The palm lands on this cover each time someone presses the soap pump, so it has to feel like the metal tap next to it: matt black, hard, cold and free of rust. Measured from its open lower edge, it may be up to 33 mm high. It is held on a plastic core, 26.78 mm across from 0.2 to 19.8, whose ribs can be trimmed to support the cover's top against a 100 N push. A 6 mm spout leaves sideways with its axis at 19.2. The spout's root sits in the core 4 mm from the pump's axis, and its tip, 54 mm out, can take a 30 N knock, which the cover should help to carry. Production is 300,000 a year.

A drawn cup of 304 stainless, 0.46 mm thick and painted, gives a metal surface without a casting's weight. The blank is about 57 mm across, 2.1 times the cup, which is too much for one draw, so it takes two.

Outside it is 27.5 mm across and 27.5 mm high. That makes the inside 26.58 mm, 0.2 mm tight on the core. The top is a dome of 35 mm radius that runs into the side through a 5.5 mm knuckle, which suits both the palm and the draw.

The side hole is 6.15 mm, pierced after drawing so that it stays round. Paint on both parts takes up most of its 0.15 mm of play, so the steel carries the knock: 30 × 50 / 9.5 = about 158 N at the hole's edge, or 57 MPa over 6 × 0.46 mm.

CAD program (CadQuery, mm):

```python
"""Head shell."""

from math import hypot, sqrt
import cadquery as cq

SHEET = 0.46  # thickness of the steel
HEAD_D, HEAD_H, HEAD_Z = 27.5, 27.5, 80.5
CROWN_R, KNUCKLE_R = 35, 5.5
SPOUT_Z = 99.7
SPOUT_HOLE = 6.15  # closes on the spout once both are painted, so that the steel takes a knock


def dome(inset=0):
    """The head's outer form, or the form that lies an inset within it."""
    r, h, crown = HEAD_D / 2 - inset, HEAD_H - inset, CROWN_R - inset
    knuckle = KNUCKLE_R - inset
    # centre of the knuckle, above the centre of the crown
    x = r - knuckle
    rise = sqrt((crown - knuckle) ** 2 - x**2)
    reach = crown / hypot(x, rise)
    eaves = (x * reach, h - crown + rise * reach)  # where knuckle meets crown
    return (
        cq.Workplane("XZ")
        .lineTo(r, 0)
        .lineTo(r, h - crown + rise)
        .tangentArcPoint(eaves, relative=False)
        .tangentArcPoint((0, h), relative=False)
        .close()
        .revolve(360, (0, 0, 0), (0, 1, 0))
    )


spout_hole = (
    cq.Workplane("YZ", origin=(0, 0, SPOUT_Z - HEAD_Z))
    .circle(SPOUT_HOLE / 2)
    .extrude(-HEAD_D)
)

result = dome().cut(dome(SHEET)).cut(spout_hole)
```
